Datum: rear end of a tubular regulator's sleeve; x forward along its axis, y toward the thumb, z away from the arm.
- Fixes the regulator to a 20 mm wide fabric forearm band, whose middle lies at x = 11 to 15.
- Sleeve: 12 mm outside, 88 long, with a 12 mm flange reaching x = −1.5. It must come out for service.
- Fins 3.6 mm wide stand out at y = −2.1, with hoses beside them up to y = 2.4.
- Locking pin: 3.6 mm, at x = 3.5, 60° from z toward y.
- A 2.5 mm thick lever stands 45° from z toward y. Its 1.2 × 8 mm pivot pin lies at x = 50, 7 mm beyond the axis. It swings 26° either way.
- A 2 mm cross pin at x = 50, square to the lever, must pass through.
- The lever is pulled forward with 1.24 N, about 18 mm above the skin.
- A foam pad at x = 58 can rest on the wrist.
- On three in five, a 0.4 mm thread from the air fittings behind ties on at the rear end, so that a tug on the supply line goes into the band.
- 100 a year.

Slots, skewed holes and a pivot in one small piece, 100 a year: I print it in PA12 and drill the pivot seat through both lugs in line.

Two rings of 12.3 mm bore hold the 12 mm sleeve. The rear one has a back wall for the flange and a hole for the locking pin. The front one carries the pivot lugs, 3 mm apart. The 1.2 mm pivot pin is loose in its 1.25 mm seat, so its last 2 mm go in with epoxy, which stays inside the 2.5 mm lug and clear of the lever. The lever passes through the sleeve, so for service this pin must come out too: a 1 mm punch drives it from its unglued end, with the glued lug backed. The epoxy covers π × 1.2 × 2 = 7.5 mm² and, even at 20 MPa, holds only 150 N. A new pin goes in with fresh epoxy. A 7 mm slot along the top lets fins and hoses slide in from the front. A 3.9 mm cross hole lets the 2 mm pin be driven right through.

The pull makes a nose-down moment of 1.24 × 18 = 22 N mm. The foot therefore runs on to x = 63, over the foam pad, 44 mm ahead of the middle of four stitch holes. The pad then carries 0.5 N. Ribs 3.3 mm high stiffen the 10 mm wide foot between the rings.

The part in FreeCAD (millimetres):

```python
"""Sleeve loop. A saddle, sewn to the empty band through its foot, which runs on under the sleeve to the rest. The regulator slides in from the front against its back;
the front ring carries the lever's fulcrum and lets the pull pin pass right through, and the eye takes a stay"""

import math
import FreeCAD as App
import Part
from FreeCAD import Vector

HOLD = 1
SLIT_Y = -0.7
SLIT_W = 6.8
PLUG_L = 7
FLANGE_L = 1.5
LEAD_IN = 0.5
PLUG_ROOF_Z = 2
PIN_D = 2
PULL_X = 50
LEVER_CLOCK = 45
FULCRUM_X, FULCRUM_DROP = PULL_X + HOLD - PIN_D / 2, 7
FULCRUM_L = 8
FULCRUM_BORE = 1.25
FULCRUM_MOUTH = 1.6
FULCRUM_BOSS_D = 4
LEVER_T = 2.5
LEVER_PLAY = 0.25
MORTISE_W = LEVER_T + 2 * LEVER_PLAY
PLUG_PIN_X = 3.5
PLUG_CLOCK = 60
LOOP_D, LOOP_BORE, LOOP_BACK, LOOP_FRONT_L, LOOP_GAP, LEVER_GAP, LOOP_HOLE_D = 14.6, 12.3, 1.5, 9, SLIT_W + 0.2, 6, 3.9
FOOT_W = 10
FOOT_TAB = 4
FOOT_R = 2
FOOT_WINDOW = (33, 20, 5)
RIB_W, RIB_H = 1, 3.3  # along both edges of the foot, from ring to ring
EYE_D, STITCH_X, STITCH_PITCH = 1.5, 14, (10, 6)
EYE_X = -FLANGE_L - LOOP_BACK - FOOT_TAB / 2
REST_X, REST_L = 58, 10  # a pad of foam under the foot's front end rests on the wrist and takes the cord's moment


def aimed(at, roll=0):
    return App.Placement(Vector(*at), App.Rotation(Vector(1, 0, 0), roll))


LEVER_PLANE, PLUG_PIN = aimed((PULL_X, 0, 0), roll=-LEVER_CLOCK), aimed((PLUG_PIN_X, 0, 0), roll=-PLUG_CLOCK)
FULCRUM = LEVER_PLANE * aimed((FULCRUM_X - PULL_X, 0, -FULCRUM_DROP))
PULL_PIN, FULCRUM_PIN = LEVER_PLANE * aimed((0, 0, 0), roll=90), FULCRUM * aimed((0, 0, 0), roll=-90)


def turned(outline):
    """A solid revolved about X, from (x, diameter) corners."""
    points = [Vector(x, d / 2, 0) for x, d in outline]
    face = Part.Face(Part.makePolygon(points + points[:1]))
    return face.revolve(Vector(0, 0, 0), Vector(1, 0, 0), 360)


def slot(x, length, width, z, height):
    """An upright slot with round ends, centred on (x, 0)."""
    r = width / 2
    a, b = x - length / 2 + r, x + length / 2 - r
    wire = Part.Wire([
        Part.LineSegment(Vector(a, -r, z), Vector(b, -r, z)).toShape(),
        Part.Arc(Vector(b, -r, z), Vector(b + r, 0, z), Vector(b, r, z)).toShape(),
        Part.LineSegment(Vector(b, r, z), Vector(a, r, z)).toShape(),
        Part.Arc(Vector(a, r, z), Vector(a - r, 0, z), Vector(a, -r, z)).toShape(),
    ])
    return Part.Face(wire).extrude(Vector(0, 0, height))


back, front, ring_end = -FLANGE_L - LOOP_BACK, REST_X + REST_L / 2, FULCRUM_X + LOOP_FRONT_L / 2
bottom, foot_t = -LOOP_D / 2, (LOOP_D - LOOP_BORE) / 2

foot = Part.makeBox(front - back + FOOT_TAB, FOOT_W, foot_t, Vector(back - FOOT_TAB, -FOOT_W / 2, bottom))
foot = foot.makeFillet(FOOT_R, [e for e in foot.Edges if e.BoundBox.ZLength > foot_t / 2])
holes = [(EYE_X, 0)] + [(STITCH_X + i * STITCH_PITCH[0] / 2, j * STITCH_PITCH[1] / 2) for i in (-1, 1) for j in (-1, 1)]
for x, y in holes:
    foot = foot.cut(Part.makeCylinder(EYE_D / 2, foot_t, Vector(x, y, bottom)))
foot = foot.cut(slot(*FOOT_WINDOW, bottom, foot_t))

ribs = [Part.makeBox(FULCRUM_X, RIB_W, RIB_H, Vector(0, y, bottom)) for y in (-FOOT_W / 2, FOOT_W / 2 - RIB_W)]

angle = 2 * math.atan(FOOT_W / LOOP_D) - math.pi / 2
flank_y, flank_z = LOOP_D / 2 * math.cos(angle), LOOP_D / 2 * math.sin(angle)  # tangent from the foot's edge
rings = []
for start, end in ((back, PLUG_L), (ring_end - LOOP_FRONT_L, ring_end)):
    left, right = Vector(start, -flank_y, flank_z), Vector(start, flank_y, flank_z)
    base = Part.makePolygon([left, Vector(start, -FOOT_W / 2, bottom), Vector(start, FOOT_W / 2, bottom), right])
    arch = Part.Arc(right, Vector(start, 0, LOOP_D / 2), left).toShape()
    rings.append(Part.Face(Part.Wire(base.Edges + [arch])).extrude(Vector(end - start, 0, 0)))

boss = Part.makeCylinder(FULCRUM_BOSS_D / 2, FULCRUM_L, Vector(0, 0, -FULCRUM_L / 2)).transformed(FULCRUM_PIN.toMatrix())
part = foot.multiFuse(ribs + rings + [boss]).removeSplitter()

part = part.cut(turned([(-FLANGE_L, 0), (-FLANGE_L, LOOP_BORE), *(corner for x in (PLUG_L, ring_end) for corner in ((x - LEAD_IN, LOOP_BORE), (x, LOOP_BORE + LEAD_IN), (x + LEAD_IN, LOOP_BORE))),
                        (ring_end + LEAD_IN, 0)]))

part = part.cut(Part.makeBox(2 * front, LOOP_GAP, LOOP_D, Vector(-front, SLIT_Y - LOOP_GAP / 2, PLUG_ROOF_Z)))

lever_gap = Part.makeBox(2 * LOOP_FRONT_L, LEVER_GAP, LOOP_D, Vector(-LOOP_FRONT_L, -LEVER_GAP / 2, 0))
part = part.cut(lever_gap.transformed(LEVER_PLANE.toMatrix()))

mortise_l = FULCRUM_BOSS_D + 2 * LEAD_IN
mortise = Part.makeBox(mortise_l, MORTISE_W, LOOP_D, Vector(-mortise_l / 2, -MORTISE_W / 2, -LOOP_D / 2))
part = part.cut(mortise.transformed(FULCRUM.toMatrix()))

# the fulcrum's bore, with a 90 degree countersink and room for the pin to enter
mouth = Vector(0, 0, FULCRUM_L / 2)
down = Vector(0, 0, -1)
bore = Part.makeCylinder(FULCRUM_BORE / 2, FULCRUM_L + 1, mouth, down).multiFuse([
    Part.makeCone(FULCRUM_MOUTH / 2, 0, FULCRUM_MOUTH / 2, mouth, down),
    Part.makeCylinder(FULCRUM_MOUTH / 2, FULCRUM_L + 1, mouth),
])
part = part.cut(bore.transformed(FULCRUM_PIN.toMatrix()))

part = part.cut(Part.makeCylinder(LOOP_HOLE_D / 2, LOOP_D).transformed(PLUG_PIN.toMatrix()))
part = part.cut(Part.makeCylinder(LOOP_HOLE_D / 2, 2 * LOOP_D, Vector(0, 0, -LOOP_D)).transformed(PULL_PIN.toMatrix()))

result = part.removeSplitter()
Part.show(result)
```
